- Holds the air cylinder that takes part of the weight of a vertical slide.
- Datum: the carriage's front face (x = 0), at the level where the cylinder's shoulder sits (z = 0).
- Cylinder: upright, axis at x = 314, nose M30 x 1.5 and 26 long pointing down; its rod passes through and pulls upward.
- Carriage: 11 mm holes for screws from behind at z = -10, 35 and 80, in the plane of the cylinder's axis.
- The slide's edge runs 22 mm to one side of that plane, over the full height. A lug on the rod comes up to z = -40.
- A cable clip needs an M5 thread at x = 100, z = 0, on the side away from the slide.
- Load: 415 N down on the cylinder's axis, steady.
- 20 a year.

The load is small but sits 314 mm out, so the root sees 130 N m. The thread decides the thickness: M30 in a 40 mm plate leaves 5 mm each side, and the face stays 2 mm off the slide's edge.

I mill the profile from 40 mm 6061 plate. The underside is flat at z = -30, 10 mm above the lug. The root is 130 high to take three M10 threads, 28 deep. From there the top slopes down to a 30 mm deep end under the cylinder. The root's 40 x 130 section is stressed by 1.2 MPa, and the thin end, 45 mm from the axis, by about 3. The highest screw pulls under 1 kN.

The nose thread goes right through, so the cylinder screws in from above and the rod comes out below. The threads are cut in a jig after milling.

The model, in FreeCAD:

```python
"""Balance arm: x runs out from the carriage's face, y up from the cylinder's shoulder (the brief's z), z from the clip's side toward the slide."""

import FreeCAD as App
import Part
from FreeCAD import Vector

SPINDLE_X = -320
BLOCK = {  # guide blocks by rail size: height over the rail's seat, gap, width, length, steel length, hole square, thread depth
    25: (40, 5.5, 48, 84, 58, 35, 8),
    30: (45, 6, 60, 97.4, 70, 40, 10),
    35: (55, 7.5, 70, 112.4, 80, 50, 12),
}
Z_PLATE_T = 40
SPINDLE_W = 120
Z_PLATE_X = SPINDLE_X - SPINDLE_W / 2 - Z_PLATE_T
CARRIAGE_FACE = Z_PLATE_X - BLOCK[25][0]
BALANCE_X = -146
BALANCE_V = 380
BALANCE_T = 40
BALANCE_SCREWS = (370, 415, 460)
ARM_CLIP_X = -360
LEFT = Vector(-1, 0, 0)
BACK = Vector(0, 1, 0)
UP = Vector(0, 0, 1)


def holes(normal, points, d, depth):
    """Cutters that go in against the normal of the face they start from."""
    return [Part.makeCylinder(d / 2, depth, Vector(*p), -normal) for p in points]


def plate(points, t, r=0):
    """Corners are rounded to r, or to the radius that follows their x and y."""
    corners = [Vector(*point[:2], 0) for point in points]
    solid = Part.Face(Part.makePolygon(corners + corners[:1])).extrude(UP * t)
    for x, y, *own in points:
        if own or r:
            middle = Vector(x, y, t / 2)
            edges = [e for e in solid.Edges if e.CenterOfMass.distanceToPoint(middle) < 0.001]
            solid = solid.makeFillet(own[0] if own else r, edges)
    return solid


reach, root = BALANCE_X - CARRIAGE_FACE, BALANCE_SCREWS[-1] + 20 - BALANCE_V
arm = plate([(0, -30), (reach + 28, -30), (reach + 28, 0), (reach - 45, 0, 20), (40, root), (0, root)], BALANCE_T, r=2)
arm = arm.cut(holes(BACK, [(reach, 0, BALANCE_T / 2)], 30, 31))  # M30 x 1.5 nose of the cylinder
arm = arm.cut(holes(LEFT, [(0, v - BALANCE_V, BALANCE_T / 2) for v in BALANCE_SCREWS], 10, 28))
arm = arm.cut(holes(-UP, [(ARM_CLIP_X - CARRIAGE_FACE, 0, 0)], 5, 14))

result = arm
Part.show(result)
```
